A pool vacuum lets its water out through a short drain in the canister when it is lifted from the pool. Design the seat that carries the drain's valve and keeps the screen behind it in place.

Datum is the screen's outer face and the drain's axis.

- Canister: bore 21.4 mm, mouth 9 mm from the datum. Two opposite windows in the bore, 5.4 mm wide, run from 1.3 to 4.7 mm. A ledge of 18 mm bore backs the screen.
- Valve: rubber umbrella with a 3 mm stem that grips 1.5 mm of thickness. Its lip lands between 15.8 and 17.2 mm diameter, on the outlet side. The cap stands 1.8 mm high, and the stem's bulb needs 2.3 mm behind.

Suction of 0.1 bar pulls the seat inward; draining water pushes it outward with about 1 N. It sits in chlorinated water. It must go in without tools or glue. We need 50,000 a year.

The seat has to snap into two windows and give the valve a flat, open face. I mould it in PP, which stands chlorine and bends well, and give each barb a tongue of its own, so that it passes the bore by hand.

It is a 21.2 mm ring, 9 mm long, so it ends flush with the mouth. Its wall is 1.3 to 1.4 mm. Two barbs stand 0.3 mm beyond the canister's bore, and their holding faces lie at 4.6 mm, just inside the windows' edge. They are round like the bore, since flat ones would stand out 0.5 mm at their corners.

A 1.5 mm web with a 3 mm hole takes the stem. Four openings between 3 and 7.5 mm radius pass the water through about 109 mm². Outside them a flat land runs to 9.2 mm radius, wide enough for the whole lip. The web's outlet face lies 2 mm inside the mouth, so the 1.8 mm cap ends 0.2 mm inside and is sheltered. A small chamfer leads the ring into the bore.

To pass the bore, the barbs must come in by 2 × 0.3 = 0.6 mm. On a plain ring, with the web at their height and a spoke behind each, the seat would have to shorten by 0.6 / 21.2 = 3% across, and the narrow spokes by more, which crushes them. Nor could the ring go oval, with about 0.1 mm of room a side. So each barb has its own tongue, rooted at the foot: a 0.8 mm slit runs up both sides from 1 mm height, and across above the barb. The slits need a slide on each side of the mould. The web starts at 5.5 mm to clear them. The barbs' crests press 3.2 mm from the root, so the tongue, which the slides thin to 1 mm from outside, strains by about 1.5 × 1 × 0.3 / 3.2² = 4.4%, which PP takes. With PP's 1300 MPa, each 4.4 mm wide tongue presses on the bore with 1300 × 4.4 × 1³ × 0.3 / (4 × 3.2³) = 13 N, and on the barbs' ramps a thumb pushes the seat home with about 25 N.

The slits have a price. The windows are open to the pool, so under suction water leaks in behind the shut valve. Beside and across the thinned tongues, about 11 mm² lies open from the windows to the slits, and at 0.1 bar, or 4.5 m/s, it passes 0.6 × 11 × 4.5 = 30 mL/s. That is 1.8 L/min of the pump's 50, which I accept; the screen still keeps the dirt out.

The part in OpenSCAD (millimetres):

```openscad
// Drain seat. Stands on the screen at z = 0, with the drain's mouth toward +z.

$fn = 96;
eps = 0.01;

DRAIN_BORE = 21.4;
DRAIN_SEAT_L = 9;
DRAIN_BARB_Z = 4.6;

r = DRAIN_BORE / 2 - 0.1;

// Turns (radius, z) points about the z axis, from angle a0 to a1
module sector(points, a0, a1) {
    rotate([0, 0, a0])
        rotate_extrude(angle = a1 - a0)
            polygon(points);
}

module body() {
    rotate_extrude()
        polygon([
            [r - 1.3, 0], [r - 0.4, 0], [r, 0.6], [r + 0.05, DRAIN_BARB_Z],
            [r, DRAIN_SEAT_L], [r - 1.3, DRAIN_SEAT_L],
            [r - 1.4, 7], [1.5, 7], [1.5, 5.5], [r - 1.4, 5.5]
        ]);
}

module windows() {
    for (k = [0 : 3])
        sector([[3, 5.5 - eps], [7.5, 5.5 - eps], [7.5, 7 + eps], [3, 7 + eps]],
               90 * k + 12, 90 * k + 78);
}

module tongue_relief(angle) {
    sector([[r - 0.35, 1], [r + 1, 1], [r + 1, 5.2], [r - 0.35, 5.2]],
           angle - 14, angle + 14);
}

module barb(angle) {
    sector([
        [r - 0.6, 2.4], [r - 0.45, 2.4],
        [r + 0.4, DRAIN_BARB_Z - 0.4], [r + 0.4, DRAIN_BARB_Z + 0.4],
        [r - 0.6, DRAIN_BARB_Z + 0.4]
    ], angle - 14, angle + 14);
}

module slits() {
    rotate([90, 0, 90])
        linear_extrude(height = 24, center = true)
            polygon([
                [-3, 1], [-2.2, 1], [-2.2, DRAIN_BARB_Z], [2.2, DRAIN_BARB_Z],
                [2.2, 1], [3, 1], [3, DRAIN_BARB_Z + 0.8], [-3, DRAIN_BARB_Z + 0.8]
            ]);
}

difference() {
    union() {
        // Each barb, round like the bore, stands on a tongue that is thinned from outside and rooted at the foot
        difference() {
            body();
            windows();
            for (angle = [0, 180]) tongue_relief(angle);
        }
        for (angle = [0, 180]) barb(angle);
    }
    // The slits free both tongues, and trim the barbs to their width and holding faces
    slits();
}
```
